Each suction cup of our sheet loader hangs on a spring plunger beside an aluminium bar. Design the small piece that holds the plunger to the bar.

The bar is 45 mm wide, with its edges rounded to a 3 mm radius and a slot along the middle of its top that takes M8 slot nuts. The plunger's axis is vertical, 44 mm from the bar's middle. Its body has an M14 x 1 thread all along and is clamped from above and below by two nuts, up to 21 mm across flats. Cups wear, so a plunger should come out sideways, with its nuts still on and without loosening anything on the bar.

A cup at full vacuum pulls down with up to 500 N. The piece mustn't turn on the bar when a sheet drags. Less weight on the frame means more for the lift. We need 200 a year.

A plate across the bar's top with an open fork answers the sideways removal: slacken the two nuts and the plunger slides out. The fork is 14.4 mm wide for the M14 thread, and its round end centres the plunger at 44 mm. Its prongs are 15.8 mm wide and run 18 mm past the axis, so the nuts bear on both sides.

The plate bends most where the bar's flat top ends at the rounded edge, 24.5 mm from the plunger. There 500 N gives 12.3 N m on a section of 46 x 4.76 mm, or 71 MPa. Aluminium 6061-T6 yields at around 275 MPa, and it weighs a third of steel.

Two M8 screws, 25 mm apart along the slot, keep the plate from turning; a single one would let it swing. It is flat, so laser cutting makes the whole shape, and anodising protects it.

The part in build123d (millimetres):

```python
"""Cup plate. It lies across a bar; the plunger slides into its fork."""

from build123d import *

T5 = 4.76
CLEAR = {3: 3.4, 4: 4.5, 5: 5.5, 6: 6.6, 8: 9, 10: 11, 12: 13.5, 16: 17.5}


def row(count, pitch, middle=0):
    return [middle + (i - (count - 1) / 2) * pitch for i in range(count)]


CUP_OFF = 44
CUP_PLATE_SCREWS = row(2, 25)
BASE = (Align.CENTER, Align.CENTER, Align.MIN)


def outline(*corners):
    """A closed sketch through corners (x, y) or (x, y, radius)."""
    with BuildSketch() as sketch:
        Polygon(*[c[:2] for c in corners], align=None)
        for x, y, radius in (c for c in corners if len(c) == 3):
            fillet(sketch.vertices().sort_by_distance((x, y, 0))[0], radius)
    return sketch.sketch


def oblong(w, h, radius=0, x=0, y=0):
    return outline(*[(x + i * w / 2, y + j * h / 2, radius)[:3 if radius else 2] for i, j in ((-1, -1), (1, -1), (1, 1), (-1, 1))])


def slot(length, w, x, y, angle=90):
    with BuildSketch() as sketch:
        with Locations((x, y)):
            SlotOverall(length, w, rotation=angle)
    return sketch.sketch


def pad(sketch, height, start=0, plane=Plane.XY, mode=Mode.ADD):
    extrude(plane.offset(start).location * sketch, height, dir=plane.z_dir, mode=mode)


def pocket(sketch, height, start=0, plane=Plane.XY):
    pad(sketch, height, start, plane, Mode.SUBTRACT)


def posts(points, d, height, start=0, plane=Plane.XY, mode=Mode.ADD):
    with Locations(*[plane.offset(start).location * Pos(*p) for p in points]):
        Cylinder(d / 2, height, align=BASE, mode=mode)


def holes(points, d, height, start=0, plane=Plane.XY):
    posts(points, d, height, start, plane, Mode.SUBTRACT)


with BuildPart() as plate:
    pad(oblong(CUP_OFF + 38, 46, 5, (CUP_OFF - 2) / 2), T5)
    pocket(slot(54.4, 14.4, CUP_OFF + 20, 0, 0), T5)
    holes([(0, y) for y in CUP_PLATE_SCREWS], CLEAR[8], T5)

result = plate.part
```
